One crank of a geared claw runs free on a fixed post, and its teeth must stay square to those of the driven crank. Please design the bearing between crank and post.

From the crank's rear face as datum: the crank is 2 mm thick and has a reamed 7 mm hole. The post is 5.47 mm in diameter. Its 10 mm foot has its face 4.55 mm behind the datum, and an 8 mm washer closes the post 2.25 mm in front of it. The crank itself should touch neither foot nor washer.

The load is 230 N across the axis at worst, centred about 2 mm behind the datum, with about 71° of swing. Grease at assembly, dust afterwards. The yearly need is 2,000, and the end play must come right without shims.

Foot and washer leave 6.8 mm, and I fill nearly all of it, because length is what keeps the crank square. The bush is 6.7 mm long, so the end play is 0.1 mm. With 0.03 mm of play on about 6.4 mm of bore, it can cock only 0.27°. A bare 2 mm crank would cock 0.86°.

Behind the crank, a hub 8.5 mm across and 4.5 mm long reaches back to the foot, and its shoulder sets the depth of the press fit. In front, the bush stands 0.2 mm proud, so the washer meets brass and not the crank.

C360 brass suits a greased joint on a steel post. Seat and bore are turned in one chucking to run true. Pressing closes the bore by about 0.02 mm at the seat, which would leave only 0.01 mm of play there, so the bore is reamed back to 5.5 mm H7 once the bush is in the crank. The seat is drawn at 7.03 mm with a tapered end for pressing; the bore is 5.5 mm, countersunk at the hub end.

The part in OpenSCAD (millimetres):

```openscad
// Idler bush. The hub's rear end is at z = 0 and z points forward; the crank's rear face lies at z = 4.5.

$fn = 96;

T = 2;  // every plate
PRESS_FIT = 0.03;
END_PLAY = 0.1;
// a pressed end tapers by the second over the first
LEAD_IN = 0.3;
PRESS_LEAD = 0.15;
BUSH_NOSE = 0.8;
PLATE_GAP = BUSH_NOSE + END_PLAY / 2;
LAYER = PLATE_GAP + T;
LINK_Y = -PLATE_GAP;
FINGER_Y = LINK_Y - LAYER;
CRANK_Y = FINGER_Y - LAYER;
IDLER_BORE = 5.5;
IDLER_SEAT = 7;
IDLER_HUB_D = 8.5;
IDLER_NOSE = 0.2;
POST_FOOT_H = 2;
IDLER_HUB_H = -CRANK_Y - POST_FOOT_H - END_PLAY / 2;
IDLER_BUSH_H = IDLER_HUB_H + T + IDLER_NOSE;

bore = IDLER_BORE;
seat = IDLER_SEAT;
flange_d = IDLER_HUB_D;
flange_h = IDLER_HUB_H;
length = IDLER_BUSH_H;

seat_r = (seat + PRESS_FIT) / 2;

rotate_extrude()
    polygon([
        [bore / 2 + LEAD_IN, 0],
        [flange_d / 2, 0],
        [flange_d / 2, flange_h],
        [seat_r, flange_h],
        // The lead-in of a press fit
        [seat_r, length - LEAD_IN],
        [seat_r - PRESS_LEAD, length],
        [bore / 2, length],
        [bore / 2, LEAD_IN]
    ]);
```
